This cover closes a robot vacuum's dust bin above the filter, and the owner lifts the full bin, 0.2 kg, by it.

Datum: centre and top face of the filter's frame, 116 x 82.6.
- A rib on the frame, 1.5 high, stands 1.7 inside its edge.
- The filter, 100 x 44, is centred 8.9 behind; its top must be held at 3.6 up.
- Barbs on the bin's short sides, 0.9 proud and 11.4 wide, lie 11.9 behind, with their undersides 5.3 below the datum. The foam under the frame pushes back with 4.6 N. Beside the barbs there is room 3 out from the bin's sides and down to 8.9 below.
- Outlet: 54 wide and up to 7.6 high, at the rear. It meets a foam frame 59 wide, on a plane 43 behind at the datum that leans back 20° as it rises. The frame's own sill, 53.7 wide and 1.1 high, closes the outlet below and backs the foam there.
- The robot's lid bears on the cover at 10.1 up, 30 to each side of the centre and 21 to 33 ahead of it; elsewhere it leaves 13.1.

The filter should be visible. 50,000 a year.

The cover is a shallow box, 116 x 82.6 and 10.1 high, so the robot's lid bears on its top. Walls and roof are 1.5 mm, which leaves 0.2 mm round the frame's rib. Clear ABS shows the filter, and injection moulding forms the snaps with the box.

Two ribs reach down from the roof to 3.6 above the frame and hold the filter's ends. A snout at the rear stands round three sides of the outlet, over the frame's sill, and its face leans 20° to meet the foam squarely.

On each short side a loop hangs 7.5 mm down and snaps over the barb. The two share 4.6 N of foam and 2 N of bin, so 3.3 N each. The loops' faces lean 3° for the mould, which leaves about 0.5 mm of hold. The cover can shift 0.25 mm sideways before a loop meets the bin, and the other loop then holds by only 0.27 mm. They are short and stiff, so the box's sides must flex with them; repeated opening has to be tested.

Two ribs on top, 2.3 high, give the fingers a grip.

CAD program (build123d, mm):

```python
"""Bin cover. The origin is the robot's middle at floor level, with y to the rear and z up; the brief's datum lies at y = 13.1, z = 54.9."""

import functools
import math
from build123d import *

draft_angle = 0.55
shut_angle = 3  # the lean of edges along which the mould's halves shut on each other
corner_r = 0.8
bin_half = 58
bin_front = -28.2
bin_rear = 54.4
bin_rim = 52
bin_wall = 1.5
frame_z = 53.4
duct_z = 54.9
duct_top = 62.5
bin_top = 65
duct_half = 27
latch_y = 25
seal_foot = 55.6
seal_tilt = 20
mouth_half = 29.8
filter_y = 22
filter_size = (100, 44, 10)
filter_z = 48.5


def outline(*corners):
    """A polygon; a corner's third number is its radius."""
    with BuildSketch() as s:
        Polygon(*[c[:2] for c in corners], align=None)
        for x, y, *radius in corners:
            if any(radius):
                fillet(s.vertices().sort_by_distance((x, y, 0))[0], radius[0])
    return s.sketch


def oblong(x0, x1, y0, y1, radius=0):
    with BuildSketch() as s:
        with Locations(((x0 + x1) / 2, (y0 + y1) / 2)):
            Rectangle(abs(x1 - x0), abs(y1 - y0))
        if radius:
            fillet(s.vertices(), radius)
    return s.sketch


def both(sketch):
    """The sketch and its mirror image across the robot's middle."""
    with BuildSketch() as s:
        add(sketch)
        mirror(about=Plane.YZ)
    return s.sketch


def prism(sketch, z0, z1, mode=Mode.ADD, lean=draft_angle, edge=0):
    """The sketch, true at z0, drawn up or down to z1 with draft: it narrows on the way. edge: the radius round its far end."""
    solids = []
    for face in sketch.faces():
        with BuildPart() as p:
            extrude(face, abs(z1 - z0), dir=(0, 0, 1))
            if lean and abs(z1 - z0) > 2.5:
                draft(p.faces().filter_by(lambda f: abs(f.normal_at().Z) < 0.5), Plane.XY, lean)
            if edge:
                fillet(p.edges().group_by(Axis.Z)[-1], edge)
            if z1 < z0:
                mirror(about=Plane.XY, mode=Mode.REPLACE)
        solids.append(Pos(0, 0, z0) * p.solid())
    return add(solids, mode=mode)


def block(x0, x1, y0, y1, z0, z1, mode=Mode.ADD, lean=draft_angle):
    return prism(oblong(x0, x1, y0, y1), z0, z1, mode, lean)


def across(sketch, x0, x1, mode=Mode.ADD):
    """A side profile (y, z) drawn from x0 to x1."""
    return extrude(Plane.YZ.offset(x0) * sketch, x1 - x0, dir=(1, 0, 0), mode=mode)


def bin_plan(more=0.0):
    return oblong(-bin_half - more, bin_half + more, bin_front - more, bin_rear + more, 6 + more)


def seal_y(z, gap=0.0):
    """The bin's outlet face at height z, or the face that lies gap behind it. It overhangs, so the bin meets the gasket only in its last 2.6 mm down."""
    return seal_foot + (z - frame_z) * math.tan(math.radians(seal_tilt)) + gap / math.cos(math.radians(seal_tilt))


def behind_bin_outlet(mode=Mode.SUBTRACT, high=bin_top + 1):
    across(outline((seal_y(frame_z - 1), frame_z - 1), (70, frame_z - 1), (70, high), (seal_y(high), high)), -40, 40, mode)


def loop_windows(mode=Mode.SUBTRACT):
    prism(both(oblong(bin_half, bin_half + 4, latch_y - 6.3, latch_y + 6.3)), duct_z, bin_rim - 2.45, mode, shut_angle)


@functools.cache
def make_bin_cover():
    ceiling = bin_top - bin_wall
    with BuildPart() as p:
        prism(bin_plan(), duct_z, bin_top)
        # Tapered loops that snap over the bin's barbs
        for y in (latch_y - 7.6, latch_y + 7.6):
            prism(both(oblong(bin_half - 1, bin_half + 2, y - 1.3, y + 1.3)), duct_z, ceiling)
        with BuildPart():
            prism(both(oblong(bin_half + 0.1, bin_half + 2, latch_y - 8.9, latch_y + 8.9)), duct_z, bin_rim - 4.6, lean=shut_angle)
            loop_windows()
        # Snout round the outlet
        block(-mouth_half, mouth_half, bin_rear - 1, 62, duct_z, bin_top)
        behind_bin_outlet()
        prism(bin_plan(-bin_wall), duct_z, ceiling, Mode.SUBTRACT, edge=corner_r)
        block(-duct_half, duct_half, 50, 62, duct_z, duct_top, Mode.SUBTRACT)
        # Ribs that hold the filter down, and two that the fingers take
        for x in (filter_size[0] / 2 - 1.2, 1.2 - filter_size[0] / 2):
            block(x - 0.6, x + 0.6, filter_y - 12, filter_y + 12, ceiling, filter_z + filter_size[2])
        prism(both(oblong(bin_half - 7, bin_half - 5.5, latch_y - 14, latch_y + 14, 0.5)), bin_top, bin_top + 2.3)
    return p.part


result = make_bin_cover()
```
